The first link of a tendon-driven finger sits fixed in the back of the hand and carries the knuckle's flexing strip. Datum: finger centre line at the knuckle, z to the tip, y from the back toward the palm.

- Hand: seat at y 1.3; pegs 3.08 across at z −18.5 and −26.5, up to y 4.2; slot 9.8 wide (7.2 above y 1.85, toward the back), ending at z −29.7; cover at y 13.85.
- Strip: 7 wide, y 1.3 to 3.3, from z −5.75; barbs 9.6 wide at z −9.15 to −11.15.
- Next link: a tongue 3.6 thick swings in; its 45° end must find a stop at 90°.
- Tendon 0.8 at y 11.2, in a sleeve 3 × 1 that ends here.
- Board 6.4 × 0.8 on the back, to z −13.75; its 3.5 mm ribbon leaves toward the hand.
- Pull: 10 N, at worst 50 N.
- 80,000 a year.

The sleeve pushes this piece toward the tip as hard as the tendon pulls the finger back against it, so I let the sleeve end here and leave the pegs nearly unloaded. The sleeve goes 6 mm into a 2.9 mm socket and bears on a 2 mm wall that only the tendon passes. At 50 N that is 50 / 5.5 = 9 MPa on the sleeve's end.

The tendon then crosses a rounded rung between two keels. The keels end in 45° stop faces 2 mm high, just beyond the tendon's depth, so a hard pull goes straight into them at about 50 / 8.1 = 6 MPa on average and doesn't pry at the strip.

A fork 3.8 mm wide takes the tongue with 0.1 mm a side. The strip's barbs drop behind two cheeks, the board lies in a pocket, and a slot lets the ribbon down into the channel. The 3 mm holes press on the pegs by 0.08 mm.

Acetal is slippery and tough enough for all this. It is injection moulded, with a slide from the tail for socket and ribbon tunnel.

The model, in FreeCAD:

```python
"""Finger root. It is pressed onto two pegs in the hand. The sleeve ends in its socket, so the tendon's thrust stays in this piece"""

import math
import FreeCAD as App
import Part
from FreeCAD import Vector

DRAFT = 1
PLAY, LEAD_IN, PEG_HOLE = 0.2, 0.4, 3  # across a slip fit; chamfers; the holes for locating pegs
SKIN = 1.3  # wall of the segment shells
GAP, KNUCKLE_GAP = 4.5, 7  # between shells, and at the knuckles
STRIP_W = 7
STRIP_T = 2
STRIP_NECK = {GAP: 1.6, KNUCKLE_GAP: 1.9}
STRIP_GRIP = 0.1
LINK_SET, TAB_END, BARB_END = 1, 4.4, 6.4  # from a shell's end: where its link begins, and where a strip's tab and its barbs end
NEUTRAL = {GAP: 2.25, KNUCKLE_GAP: 2.45}  # depth of the layer that keeps its length: the floor of the ribbon's groove
FOLD_R = {gap: (gap + 2 * LINK_SET) * 2 / math.pi for gap in NEUTRAL}  # that layer's radius in a right angle
FOLD_Y = {gap: NEUTRAL[gap] + FOLD_R[gap] for gap in NEUTRAL}  # depth of that arc's centre
PIVOTS = {gap: FOLD_Y[gap] - gap / 2 - LINK_SET for gap in NEUTRAL}  # depth of the line that a hinge then has turned about
LINK_W, KEEL_W, EYE_W = 9.6, 7, 3.8  # a link's plate, its two keels, and the channel between them
GUIDE_SKIRT, GUIDE_RELIEF, GUIDE_LEAD = 1.1, 2.3, 0.5  # under each strip a tongue runs into a fork as the hinge bends, and takes its twist
FOLD_STOP_H = 2  # of the stop faces on a root's keels, which end the bend of a digit's first hinge
CHEEK_Y = 1.9
SEAT_Y = SKIN + STRIP_T
PLATE_Y = 4.2
TENDON_D, TENDON_SLIT, SLEEVE_D, SLEEVE_GRIP = 0.8, 1, 3, 0.1  # braided UHMWPE line, which only pulls, in a PTFE sleeve 1 x 3
RUNG, RUNG_R, RUNGS = 1.6, 0.6, {"deep": (11.2, 7.2), "low": (8, 5.4), "middle": (6.3, 3.7), "high": (4.9, 2.3), "thumb": (11.2, 8.8), "saddle": (8.8, 13.6)}  # depth of the tendon, distance from the shell's end
ROOT_PEGS = (18.5, 26.5)
ROOT_TAIL = 29.5
ROOT_SOCKET = (21.5, 23.5)
FINGER_BEND = 90
CARD_T = 0.8
CARD_W = 4.6
CARD_MIDDLE_W = 6.4
ROOT_CARD_END = 9
CARD_Y, TAIL_SLOT_L = SKIN + CARD_T, 2


def outline(points):
    """A flat face through these points."""
    return Part.Face(Part.makePolygon([*points, points[0]]))


def slab(x0, x1, z0, z1, y0, y1, taper=0.0):
    """A block drawn out from y0 to y1, narrowing by the taper."""
    x0, x1 = sorted((x0, x1))
    z0, z1 = sorted((z0, z1))
    if not taper:
        return Part.makeBox(x1 - x0, abs(y1 - y0), z1 - z0, Vector(x0, min(y0, y1), z0))
    inset = abs(y1 - y0) * math.tan(math.radians(taper))
    ends = []
    for y, d in ((y0, 0), (y1, inset)):
        corners = [(x0 + d, z0 + d), (x1 - d, z0 + d), (x1 - d, z1 - d), (x0 + d, z1 - d), (x0 + d, z0 + d)]
        ends.append(Part.makePolygon([Vector(x, y, z) for x, z in corners]))
    return Part.makeLoft(ends, True, True)


def turned(corners):
    """A body of revolution about z through corners (radius, z)."""
    return outline([Vector(r, 0, z) for r, z in corners]).revolve(Vector(0, 0, 0), Vector(0, 0, 1), 360)


def across(corners, width):
    """An outline in y and z, drawn out to both sides."""
    return outline([Vector(-width / 2, y, z) for y, z in corners]).extrude(Vector(width, 0, 0))


def back_holes(places, d):
    return [Part.makeCylinder(d / 2, PLATE_Y + 1.2, Vector(0, -1, z), Vector(0, 1, 0)) for z in places]


def tab_seat(end):
    """The room of a strip's tab and barbs. It runs on into the window of a rung that lies just behind it."""
    at, way, _ = end
    half = (STRIP_W - STRIP_GRIP) / 2
    run_on = slab(-CARD_W / 2, CARD_W / 2, at, rung_place(end)[1], SEAT_Y, 0)
    return [slab(-half, half, at, at + way * BARB_END, SEAT_Y, 0), slab(-LINK_W, LINK_W, at + way * TAB_END, at + way * BARB_END, SEAT_Y, 0), run_on]


def rung_place(end):
    """The depth of a rung's top, and z of its two sides."""
    at, way, kind = end
    y, near = RUNGS[kind]
    return y + TENDON_D / 2, at + way * near, at + way * (near + RUNG)


def rung(end):
    top, near, far = rung_place(end)
    half = (EYE_W + 1.4) / 2
    bar = slab(-half, half, near, far, top, top + RUNG)
    return bar.makeFillet(RUNG_R, [e for e in bar.Edges if e.BoundBox.XLength > EYE_W])


def keel_end(end):
    """The keels' outline from an end to its rung: slanted, so that neighbours fold together."""
    at, way, _ = end
    top, near, far = rung_place(end)
    low, corner = top + RUNG + 0.1, near + way * 0.35
    return [(PLATE_Y - 0.5, at + way * LINK_SET), (low - abs(corner - at) + LINK_SET, at + way * LINK_SET), (low, corner), (low, far + way * 0.4)]


def root_keel_end(end, gap, bend):
    """The same for a root, with a stop that the next link's slant meets at full bend. It lies as far out as the tendon, so a hard pull doesn't pry at the strip, and it clears the rubber sensor band round the next link."""
    plate, slant, (low, _), tail = keel_end(end)
    folded = App.Placement(Vector(0, PIVOTS[gap], end[0] + gap / 2), App.Rotation(Vector(1, 0, 0), -bend)) * App.Placement(Vector(0, -PIVOTS[gap], gap / 2), App.Rotation())
    a, b = (folded.multVec(Vector(0, y, z)) for y, z in keel_end((0, 1, "deep"))[1:3])
    face = [(y, a.z + (y - a.y) * (b.z - a.z) / (b.y - a.y)) for y in (low - FOLD_STOP_H, low)]
    front = face[0][1] + PLAY / 2
    return [plate, slant, (slant[0] + slant[1] - front, front), *face, tail]


def rung_windows(end, width=EYE_W):
    """From the back, the channel is open over the rung and, at a far end, between the prongs of the fork."""
    at, way, _ = end
    top, near, far = rung_place(end)
    over = (near - way * 0.4, far + way * 0.4, top + RUNG / 2)
    mouth = (at, at + way * GUIDE_RELIEF, PLATE_Y + 0.4)
    return [slab(-width / 2, width / 2, z0, z1, floor, -1, -DRAFT) for z0, z1, floor in (mouth, over)]


def link_channel(z0, z1):
    return slab(-EYE_W / 2, EYE_W / 2, z0, z1, PLATE_Y, 16, -0.6)


def guide(end, gap):
    """The two prongs of a far end's fork, with a lead-in. The strip folds over its round back."""
    at, way, _ = end
    radius, depth = FOLD_Y[gap] - SKIN - STRIP_NECK[gap] - PLAY / 2, FOLD_Y[gap] + GUIDE_SKIRT
    start, root = at + way * LINK_SET, at + way * (GUIDE_RELIEF + 1)
    tip, lead = start - way * (radius + 0.1), start - way * (radius - GUIDE_LEAD)
    x = -LINK_W / 2
    back, low = Vector(x, SEAT_Y, start), Vector(x, depth, start - way * math.sqrt(radius**2 - GUIDE_SKIRT**2))
    back_root, low_root = Vector(x, SEAT_Y, root), Vector(x, depth, root)
    side = Part.Wire([
        Part.LineSegment(back_root, back).toShape(),
        Part.Arc(back, Vector(x, FOLD_Y[gap], start - way * radius), low).toShape(),
        Part.LineSegment(low, low_root).toShape(),
        Part.LineSegment(low_root, back_root).toShape(),
    ])
    body = Part.Face(side).extrude(Vector(LINK_W, 0, 0))
    bevel = GUIDE_LEAD + 0.1
    plan = [(KEEL_W / 2, root), (EYE_W / 2, root), (EYE_W / 2, lead), (EYE_W / 2 + bevel, tip), (KEEL_W / 2, tip)]
    return [body.common(outline([Vector(hand * u, 0, z) for u, z in plan]).extrude(Vector(0, 16, 0))) for hand in (-1, 1)]


def card_pocket(z0, z1):
    """In a link's back, the seat of its board."""
    half = (CARD_MIDDLE_W + PLAY) / 2
    return slab(-half, half, z0, z1, CARD_Y, 0)


def link_body(z0, z1, keel, end, gap):
    """A plate with seats for the hinge's tab and a board, on two keels with this outline; the tendon runs in the channel between them."""
    channel = link_channel(z0 - 1, z1 + 1).cut(rung_windows(end, LINK_W))
    link = slab(-KEEL_W / 2, KEEL_W / 2, z0 - 1, z1 + 1, PLATE_Y, 16, 0.6)
    link = link.common(across(keel, LINK_W))
    link = link.fuse(slab(-LINK_W / 2, LINK_W / 2, z0, z1, CHEEK_Y, PLATE_Y))
    link = link.cut([channel, card_pocket(z0, z1)])
    link = link.fuse(guide(end, gap)).removeSplitter()
    link = link.cut(tab_seat(end))
    link = link.cut(rung_windows(end))
    return link.fuse(rung(end)).removeSplitter()


KNUCKLE_END = GAP / 2 - KNUCKLE_GAP  # where a knuckle block ends
ROOT_END, ROOT_TENDON_Y = (KNUCKLE_END, -1, "deep"), RUNGS["deep"][0]
ROOT_LOW, ROOT_SLOT_AT = ROOT_TENDON_Y + SLEEVE_D / 2 + 1.1, KNUCKLE_END - ROOT_CARD_END - PLAY / 2


def sleeve_socket(y, mouth, floor, out):
    """Along z: the socket that grips a sleeve and bears its whole end, and the tendon's hole beyond it."""
    r, hole = (SLEEVE_D - SLEEVE_GRIP) / 2, TENDON_SLIT / 2 + 0.1
    socket = turned([(0, mouth), (r + LEAD_IN, mouth), (r, mouth + LEAD_IN), (r, floor), (hole, floor), (hole, out), (0, out)])
    return socket.translated(Vector(0, y, 0))


def root_socket():
    return sleeve_socket(ROOT_TENDON_Y, -ROOT_TAIL, -ROOT_SOCKET[1], -ROOT_SOCKET[0])


def tail_slot(z):
    """Through a root's plate, from z toward the hand: here the last ribbon drops into the channel."""
    return slab(-EYE_W / 2, EYE_W / 2, z, z - TAIL_SLOT_L, PLATE_Y, 0, -DRAFT)


keel = [*root_keel_end(ROOT_END, KNUCKLE_GAP, FINGER_BEND), (ROOT_LOW, -ROOT_SOCKET[0]), (ROOT_LOW, -ROOT_TAIL), (PLATE_Y - 0.5, -ROOT_TAIL)]
half = STRIP_W / 2 - STRIP_GRIP
root = link_body(-ROOT_TAIL, KNUCKLE_END - LINK_SET, keel, ROOT_END, KNUCKLE_GAP)
root = root.fuse([
    slab(-half, half, -ROOT_TAIL, ROOT_SLOT_AT, SKIN, CARD_Y),
    slab(-EYE_W / 2 - 0.5, EYE_W / 2 + 0.5, -ROOT_TAIL, -ROOT_SOCKET[0], 2 * ROOT_TENDON_Y - ROOT_LOW, ROOT_LOW),
]).removeSplitter()
root = root.cut([root_socket(), tail_slot(ROOT_SLOT_AT)])
root = root.cut(back_holes([-z for z in ROOT_PEGS], PEG_HOLE))

result = root.removeSplitter()
Part.show(result)
```
